- Carries a small servo motor inside a robot arm and slides, so that the motor's belt can be tightened.
- Datum: the motor's axis at mid-travel, x along the slide.
- Motor: 40 mm frame, centring pilot 30 mm across and 2.5 mm high, two holes for M4 screws on a 46 mm circle at 45° and 225°. The screws come from the motor's side.
- The arm has four posts with M4 threads at x = ±29.5, y = ±8.
- Travel: 2 mm each way. An eccentric cam with its screw at x = 46, y = 9 pushes on the plate's end, 8 mm from that screw at mid-travel.
- Belt load: 45 N in each strand, 90 N together.
- Enclosed, dry.
- 800 a year, for two motors in each robot.

The plate has to hold the motor square and move it 4 mm in all. I take 4 mm 6061-T6 sheet. It is thicker than the 2.5 mm pilot, so the pilot does not stand through, and it gives the motor's M4 screws more than five turns of thread.

The body is 76 × 26 mm. That puts its end at x = 38, where the cam expects it. A 41 mm disc surrounds the pilot's 30.3 mm bore, and two rounded ears at 45° carry the motor's threads.

Four slots, 4.5 mm wide with 4 mm between their end centres, give the ±2 mm. They all lie along x, so the plate slides straight. Once set, the screws clamp it, and 90 N is little for four M4. Outline, bore and slots are laser-cut; the threads are drilled and tapped in a jig.

CAD program (FreeCAD, mm):

```python
"""Motor plate. z = 0 lies on the motor's flange."""

import math
import FreeCAD as App
import Part
from FreeCAD import Vector

CLEAR = {3: 3.4, 4: 4.5, 5: 5.5, 6: 6.6}
UP = Vector(0, 0, 1)


def polar(r, angle):
    return r * math.cos(math.radians(angle)), r * math.sin(math.radians(angle))


def circle_of(count, d, start=0):
    return [polar(d / 2, start + 360 * k / count) for k in range(count)]


def corners(dx, dy):
    return [(i * dx, j * dy) for i, j in ((1, 1), (-1, 1), (-1, -1), (1, -1))]


FRAME_40 = dict(side=40, flange=6, pilot=30, pilot_h=2.5, circle=46, bolts=2, bolt=4, shaft=8, shaft_l=25)
PLATE_T, PLATE_SIZE, PLATE_DISC, PLATE_SLOT, SLOT_TRAVEL = 4, (76, 26), 41, (29.5, 8), 4


def slot(travel, width):
    """Slot along x through the plate's thickness; travel is the distance between the centres of its ends."""
    x, r = travel / 2, width / 2
    outline = [
        Part.LineSegment(Vector(-x, -r, 0), Vector(x, -r, 0)),
        Part.Arc(Vector(x, -r, 0), Vector(x + r, 0, 0), Vector(x, r, 0)),
        Part.LineSegment(Vector(x, r, 0), Vector(-x, r, 0)),
        Part.Arc(Vector(-x, r, 0), Vector(-x - r, 0, 0), Vector(-x, -r, 0)),
    ]
    return Part.Face(Part.Wire([c.toShape() for c in outline])).extrude(UP * PLATE_T)


def motor_holes(frame):
    return circle_of(frame["bolts"], frame["circle"], 45)


length, width = PLATE_SIZE
plate = Part.makeBox(length, width, PLATE_T, Vector(-length / 2, -width / 2, 0))
plate = plate.makeFillet(2, [e for e in plate.Edges if e.BoundBox.ZLength > PLATE_T / 2])
plate = plate.multiFuse([
    Part.makeCylinder(PLATE_DISC / 2, PLATE_T),
    slot(FRAME_40["circle"], 12).rotated(Vector(0, 0, 0), UP, 45),
]).removeSplitter()

cutters = [Part.makeCylinder(FRAME_40["pilot"] / 2 + 0.15, PLATE_T)]
cutters += [slot(SLOT_TRAVEL, CLEAR[4]).translated(Vector(x, y, 0)) for x, y in corners(*PLATE_SLOT)]
cutters += [Part.makeCylinder(FRAME_40["bolt"] / 2, PLATE_T, Vector(x, y, 0)) for x, y in motor_holes(FRAME_40)]
plate = plate.cut(cutters)

result = plate
Part.show(result)
```
